Discs and short tubes from 30 to 75 mm across have to be gripped from outside in a 100 mm three-jaw scroll chuck, with up to 3.3 kN a jaw. This is the jaw for its first slot, and it carries that mark; 1,000 a year. Radii are from the chuck's axis and depths from its front face. The slot is 15 mm wide, narrowed to 9 mm by ribs from 4 to 12 mm deep. A scroll behind it has a spiral of 6 mm lead from radius 19 to 35, with 2.8 mm lands, tops at 15.05 mm and groove floor at 18.5 mm. Seen from the front, the spiral's radius grows counterclockwise. With the jaw's inner end at radius 6.5, the grooves cross the slot at 21.5, 27.5 and 33.5 mm. The inner end can travel between radii of 0.6 and 16.5 mm. Chips are common.

Large work needs faces that look inward, far from the axis, so this jaw rises toward its outer end. The first riser stands 13.5 mm from the inner end and the second 25 mm. Over the jaw's travel they grip 29 to 60 and 52 to 83 mm, and the overlap leaves no gap.

The treads are 5.5 and 13 mm above the chuck's face, and the top is at 20 mm, so each riser has at least 6.5 mm of height to hold the work, below the bevelled top edge. The risers are flat and serrated 0.4 mm deep.

The material is 16MnCr5, milled, case-hardened and ground, for a hard skin over a tough core. The sides are 14.95 mm apart, with grooves for the slot's ribs.

Six teeth, 3 mm thick at 6 mm pitch, begin with one centred 3 mm from the inner end. Their flanks are curved to 36 and 18 mm, so they pass every radius of the spiral. One dot on the side gives the slot.

CAD program (build123d, mm):

```python
"""Reverse jaw one. x runs outward from its inner end, and z forward from the chuck's front face."""

from math import pi, radians, sqrt, tan
from build123d import *

PLAY = 0.05
SLOT_W = 15
RIB_TOP = -4
RIB_H = 8
DOT_D = 1.6
DOT_PITCH = 2.5
JAW_DOTS = 30
QUENCH_R = 0.5  # in the hardened jaw's grooves for the ribs
LEAD = 6
JAW_OPEN = 6.5
JAW_W, JAW_NECK, JAW_BASE, JAW_TOP, JAW_END_R, JAW_EDGE = SLOT_W - PLAY, 7, -14.7, 20, 49, 0.5
NOSE_FLAT, NOSE_ANGLE, NOSE_NOTCHES, NOTCH_DEPTH = 2, 30, range(14, -11, -6), 1.3
REVERSE_STEPS = [(13.5, 5.5), (25, 13)]  # of the reverse jaws, which grip 29 to 60 and 52 to 83: x of the riser, height of the tread
SERRATIONS, SERRATION_W, SERRATION_DEPTH = (0, 2.4, 4.6), 0.8, 0.4
JAW_TEETH, FIRST_TOOTH, TOOTH_W, TOOTH_H, TOOTH_RADII = 6, 3, 3, 3.5, (36, 18)  # two teeth of each jaw still bear at the widest
DOWN = (Align.CENTER, Align.CENTER, Align.MAX)


def dots(number, first):
    return [(first + DOT_PITCH * k, 0) for k in range(number)]


def dot():
    Cone(0, DOT_D / 2, DOT_D / 2, align=DOWN, mode=Mode.SUBTRACT)


def jaw_outline(stock=0):
    """A jaw seen from the front: the bevelled nose, the sides and the round end."""
    half = JAW_W / 2 + stock
    bevel = (half - NOSE_FLAT / 2) * tan(radians(NOSE_ANGLE)) - stock
    with BuildSketch() as outline:
        Polygon((-stock, NOSE_FLAT / 2), (-stock, -NOSE_FLAT / 2), (bevel, -half), (JAW_END_R, -half), (JAW_END_R, half), (bevel, half), align=None)
        with Locations((-JAW_OPEN, 0)):
            Circle(JAW_END_R, mode=Mode.INTERSECT)
    return outline.sketch


def jaw_tooth(number, k):
    """The hollow flank fits the spiral's outer turn and the round one its inner turn; each jaw is a third of a lead further on."""
    x = FIRST_TOOTH + LEAD * (k + (number - 1) / 3)
    hollow, crown = TOOTH_RADII
    with BuildSketch() as tooth:
        with Locations((x + TOOTH_W / 2 - crown, LEAD / (2 * pi))):
            Circle(crown)
        with Locations((x - TOOTH_W / 2 - hollow, LEAD / (2 * pi))):
            Circle(hollow, mode=Mode.SUBTRACT)
        Rectangle(2 * JAW_END_R, JAW_W + 1, mode=Mode.INTERSECT)
    return tooth.sketch


def jaw_blank(number):
    """The jaw before its steps are cut: guide grooves, nose, teeth and dots."""
    with BuildPart() as jaw:
        extrude(Pos(Z=JAW_BASE) * jaw_outline(), JAW_TOP - JAW_BASE)
        with BuildSketch(Plane.YZ), Locations((0, RIB_TOP - RIB_H / 2)), GridLocations(JAW_W, 0, 2, 1):
            RectangleRounded(JAW_W - JAW_NECK, RIB_H + PLAY, QUENCH_R)
        extrude(amount=JAW_END_R, mode=Mode.SUBTRACT)
        with BuildSketch(Plane.XZ), Locations(*[(0, z) for z in NOSE_NOTCHES]):
            Polygon((NOTCH_DEPTH, 0), (0, NOTCH_DEPTH * sqrt(3)), (0, -NOTCH_DEPTH * sqrt(3)), align=None)
        extrude(amount=JAW_W, both=True, mode=Mode.SUBTRACT)
        with BuildSketch(Plane.XY.offset(JAW_BASE)):
            add([jaw_tooth(number, k) for k in range(JAW_TEETH)])
            add(jaw_outline(), mode=Mode.INTERSECT)
        extrude(amount=-TOOTH_H)
        with Locations(Pos(0, JAW_NECK / 2, RIB_TOP - RIB_H / 2) * Rot(X=-90)), Locations(*dots(number, JAW_DOTS)):
            dot()
    return jaw.part


number = 1

with BuildPart() as jaw:
    add(jaw_blank(number))
    for riser, z in REVERSE_STEPS:
        with BuildSketch(Plane.XZ.shift_origin((riser, 0, z))):
            Rectangle(JAW_END_R, JAW_TOP, align=(Align.MAX, Align.MIN))
            with Locations(*[(0, up) for up in SERRATIONS]):
                Rectangle(2 * SERRATION_DEPTH, SERRATION_W, align=(Align.CENTER, Align.MIN))
        extrude(amount=JAW_W, both=True, mode=Mode.SUBTRACT)
    chamfer(jaw.faces().sort_by(Axis.Z)[-1].edges(), JAW_EDGE)

result = jaw.part
```
